One part holds a servo motor's rear bearing, brake and encoder in line. With its front face as datum, it rests on ribs in a 72 H7 bore under four M4 screws on a 64 mm circle at 45°, a 4.4 mm keyway at 20° sets its angle; the 35 mm bearing fills the first 11 mm, the 50 mm brake hangs in front on four M3 screws on a 43.5 mm circle at 45°, and the encoder sits 13 mm behind on M3 screws 24 mm to each side, with a 28.9 mm spigot. It takes 66 N across and 125 N rearward from the bearing and 4.5 N m from the brake, must pass over two 6 mm tubes 31.5 mm above the axis, 8 mm apart, whose leads already leave upward, lets brake leads through at 29.5 mm radius and 117°, and offers two M4 earth points; 6,000 a year.

Three units must share one axis, so rim, brake pilot and bearing seat are turned in one chucking on an A380 die casting. A 5 mm step at the rear, 71 mm across, gives the chuck and the gripper a hold.

The rearward thrust of 125 N lands on a lip 2 mm thick behind the bearing. Its 29 mm bore also centres the encoder. In front, a ring with a 50.1 mm bore centres the brake, whose screws pass through the shield from behind.

Between hub and rim the web is 3.5 mm thick, with a boss at each screw. A notch 16 mm wide is open to the rim, because the leads already leave their tubes upward and would block a closed hole. A separate 4.2 mm hole takes the brake leads in their own tube. A cross hole holds a 4 mm pin, which runs in the keyway.

The model, in CadQuery:

```python
"""Bearing shield. Its front face lies at z = 0, z runs rearward and y up; angles count counterclockwise from x, seen from behind."""

from math import cos, radians, sin, tan
import cadquery as cq

LEAD = 0.5  # lead-in chamfer of bores, spigots and seats
SINK = 0.2  # countersink of tapped holes
REAM = 0.1  # left a side for the reamer
STOCK = 0.5  # on the machined faces of die castings
DRAFT, CORE_DRAFT = 1.5, 4
PITCH = {2.5: 0.45, 3: 0.5, 4: 0.7, 6: 1}  # ISO 261 coarse threads
CLEAR = {2.5: 2.9, 3: 3.4, 4: 4.5, 5: 5.5}  # ISO 273 medium holes
SHIELD_SEAT = 72
SHIELD_PLAY = 0.05
SHIELD_CIRCLE = 64
SHIELD_SCREW = 4
KEYWAY_ANGLE = 20
TAB_R = 38
REAR_BEARING = (15, 35, 11, 21.4, 6)
BRAKE_CIRCLE = 43.5
OUTLET_ANGLE = 117
SHIELD_T, SHIELD_WEB, SHIELD_RIM_R, SHIELD_HUB_R, SHIELD_LIP_D = 13, 3.5, 33, 21.5, 29
PILOT_D, PILOT_BORE, PILOT_H = 54, 50.1, 2.5
TUBE_PLAY = 0.2
NOTCH_W, NOTCH_FROM = 16, 28  # open to the rim, so the shield passes over tubes and leads that are already laid
BRAKE_TUBE_D = 4
BRAKE_TUBE_R = 29.5
BOSS_D, EARTH_R, EARTH_ANGLES, SHIELD_THREAD_L = 8, 26, (285, 255), 8
GUIDE_PIN_D, GUIDE_PIN_L, GUIDE_PIN_AT = 4, 8, 4.5  # runs in the housing's keyway
GRIP_D, GRIP_L = 71, 5  # step by which lathe and gripper hold it
ENCODER_CIRCLE = 48


def lean(height, angle=DRAFT):
    return height * tan(radians(angle))


def polar(r, angle):
    return r * cos(radians(angle)), r * sin(radians(angle))


def revolved(*points):
    """The body of revolution with the outline (radius, z)."""
    return cq.Workplane("XZ").polyline(points).close().revolve(360, (0, 0, 0), (0, 1, 0))


def ring_pocket(inner, outer, floor, mouth, corner=1.5):
    """A cored annular pocket, with draft and a rounded floor."""
    wider = lean(abs(mouth - floor), CORE_DRAFT)
    pocket = revolved((inner - wider, mouth), (inner, floor), (outer, floor), (outer + wider, mouth))
    return pocket.edges("<Z").fillet(corner)


def rounded_rect(width, height, r):
    return cq.Sketch().rect(width, height).vertices().fillet(r)


def drilled_depth(size, length):
    return length + 3 * PITCH[size]


def tapped_hole(size, length):
    """A blind tapped hole that runs down from z = 0, with its countersink and drill point."""
    r, core, deep = size / 2, (size - PITCH[size]) / 2, drilled_depth(size, length)
    return revolved((0, 0), (r + SINK, 0), (r, -SINK), (r, -length), (core, -length), (core, -deep), (0, -deep - lean(core, 20)))


def radial(r, angle, z=0):
    """At that radius, angle and height, with its own z pointing away from the axis."""
    return cq.Plane(origin=(*polar(r, angle), z), xDir=(0, 0, 1), normal=(*polar(1, angle), 0)).location


def shield_casting():
    front, back = -STOCK, SHIELD_T + STOCK
    rim, seat, lip = SHIELD_SEAT / 2 + STOCK, REAR_BEARING[1] / 2 - STOCK, SHIELD_LIP_D / 2 - STOCK
    floor, slope = REAR_BEARING[2] - STOCK, lean(PILOT_H, CORE_DRAFT)
    casting = revolved(
        (seat, front), (PILOT_BORE / 2 - STOCK - slope, front), (PILOT_BORE / 2 - STOCK, -PILOT_H), (PILOT_D / 2 + STOCK, -PILOT_H),
        (PILOT_D / 2 + STOCK + slope, front), (rim + lean(SHIELD_T), front), (rim, back),
        (lip - slope, back), (lip, floor), (seat - lean(floor, 2.5), floor))
    casting = casting.cut(ring_pocket(SHIELD_HUB_R, SHIELD_RIM_R, SHIELD_WEB, back))

    pin_boss = (
        cq.Workplane("XY", origin=(TAB_R - GUIDE_PIN_L - 3 + BOSS_D / 2, 0, SHIELD_WEB))
        .placeSketch(rounded_rect(BOSS_D, BOSS_D - 1, 1))
        .extrude(SHIELD_T - GRIP_L - SHIELD_WEB, taper=CORE_DRAFT)
        .rotate((0, 0, 0), (0, 0, 1), KEYWAY_ANGLE)
    )

    bosses = [
        (ENCODER_CIRCLE / 2, BOSS_D - 1, (0, 180)),
        (BRAKE_CIRCLE / 2, BOSS_D - 1, range(45, 360, 90)),
        (EARTH_R, BOSS_D, EARTH_ANGLES),
        (SHIELD_CIRCLE / 2 + BOSS_D, BOSS_D, range(45, 360, 90)),
    ]
    screw_bosses = cq.Workplane("XY", origin=(0, 0, SHIELD_WEB))
    for r, width, angles in bosses:
        for angle in angles:
            screw_bosses = screw_bosses.pushPoints([polar(r - width / 2, angle)]).slot2D(2 * width, width, angle)
    screw_bosses = screw_bosses.extrude(back - SHIELD_WEB, taper=2)
    between = cq.Workplane("XY").circle(SHIELD_SEAT / 2).circle(SHIELD_HUB_R - 3.5).extrude(2 * SHIELD_T)

    notch = (
        cq.Workplane("XY", origin=(0, NOTCH_FROM + NOTCH_W / 2, front))
        .placeSketch(rounded_rect(NOTCH_W, NOTCH_W, 2))
        .extrude(back - front, taper=-2)
    )
    return casting.union(pin_boss).union(screw_bosses.intersect(between)).cut(notch)


rim, seat, lip = (SHIELD_SEAT - SHIELD_PLAY) / 2, REAR_BEARING[1] / 2, SHIELD_LIP_D / 2
drilled = GUIDE_PIN_D / 2 - REAM
pin_hole = revolved(
    (0, GUIDE_PIN_L), (GUIDE_PIN_D / 2, GUIDE_PIN_L), (GUIDE_PIN_D / 2, 0),
    (drilled, 0), (drilled, -LEAD), (0, -LEAD - lean(drilled, 31)))
turned = revolved(
    (seat, LEAD), (seat + LEAD, 0), (PILOT_BORE / 2, 0), (PILOT_BORE / 2, LEAD - PILOT_H), (PILOT_BORE / 2 + LEAD, -PILOT_H),
    (PILOT_D / 2 - LEAD, -PILOT_H), (PILOT_D / 2, LEAD - PILOT_H), (PILOT_D / 2, 0), (rim - 0.3, 0), (rim, 2 * LEAD),
    (rim, SHIELD_T - GRIP_L), (GRIP_D / 2, SHIELD_T - GRIP_L), (GRIP_D / 2, SHIELD_T), (lip, SHIELD_T), (lip, REAR_BEARING[2]), (seat, REAR_BEARING[2]))

shield = (
    shield_casting()
    .intersect(turned)
    .copyWorkplane(cq.Workplane("XY", origin=(0, 0, SHIELD_T)))
    .polarArray(BRAKE_CIRCLE / 2, 45, 360, 4)
    .hole(CLEAR[3])
    .polarArray(SHIELD_CIRCLE / 2, 45, 360, 4)
    .hole(CLEAR[SHIELD_SCREW])
    .pushPoints([polar(BRAKE_TUBE_R, OUTLET_ANGLE)])
    .hole(BRAKE_TUBE_D + TUBE_PLAY)
    .cut(cq.Workplane(obj=pin_hole.val().moved(radial(TAB_R - GUIDE_PIN_L, KEYWAY_ANGLE, GUIDE_PIN_AT))))
)

for_encoder, for_earth = tapped_hole(3, SHIELD_THREAD_L), tapped_hole(4, SHIELD_THREAD_L)
for x in (ENCODER_CIRCLE / 2, -ENCODER_CIRCLE / 2):
    shield = shield.cut(for_encoder.translate((x, 0, SHIELD_T)))
for a in EARTH_ANGLES:
    shield = shield.cut(for_earth.translate((*polar(EARTH_R, a), SHIELD_T)))

result = shield
```
